A clear guard stands in front of the contactors in a switchgear cabinet, on four identical supports. Please design the support.

- It stands on a 2 mm steel mounting plate with a 6.6 mm hole, where an M6 x 12 bolt comes from behind.
- The guard's rear face lies 185 mm in front of the plate. The guard is 2 mm thick and is held by an M6 x 16 screw over a 1.6 mm washer. It comes off for service, so this joint is opened again and again.
- The guard weighs about 1.5 kg, which puts 4 N sideways on each support's outer end.
- At one place the edge of a bare 240 V bar runs 18 mm from the support's axis. The support is earthed, so keep 8 mm of air between them.
- Indoor air, -20 to +50 °C.
- We need 2,000 a year.

The load is small: 4 N at 185 mm gives about 4 MPa in the weakest, tapped section. So the joints and the nearby live bar decide the shape. Hexagon aluminium bar, sawn to 185 mm and tapped M6 at both ends, does the job with two simple operations.

The bar is 12 mm across flats. That leaves 3 mm of metal round the M6 thread, and a spanner can hold the post while the bolt is driven from behind the plate. Its corners reach 6.9 mm from the axis, so 18 - 6.9 = 11 mm of air remains to the bar, over the 8 mm asked whichever way the hexagon ends up turned.

Both threads are 14 mm deep. The guard's screw enters 16 - 2 - 1.6 = 12.4 mm and the bolt behind the plate 10 mm, so neither runs out of thread before it clamps. The drilled holes go 4 mm deeper to give the tap room. Both ends are alike, so the post cannot be fitted wrong way round.

The model, in FreeCAD:

```python
"""Long post."""

import math
import FreeCAD as App
import Part
from FreeCAD import Vector

LONG_POST = 185
POST_AF = 12
POST_THREAD = 14


def hole(d, start, end):
    return Part.makeCylinder(d / 2, abs(end - start), Vector(0, 0, min(start, end)))


def hexagon(flats, start, end):
    points = [Vector(*polar(flats / math.sqrt(3), 60 * k), start) for k in range(6)]
    section = Part.Face(Part.makePolygon(points + points[:1]))
    return section.extrude(Vector(0, 0, end - start))


def polar(radius, degrees):
    return radius * math.cos(math.radians(degrees)), radius * math.sin(math.radians(degrees))


length = LONG_POST

post = hexagon(POST_AF, 0, length)
for end, way in ((0, 1), (length, -1)):  # tapped M6
    post = post.cut(hole(6, end, end + way * POST_THREAD))
    post = post.cut(hole(5, end, end + way * (POST_THREAD + 4)))

result = post
Part.show(result)
```
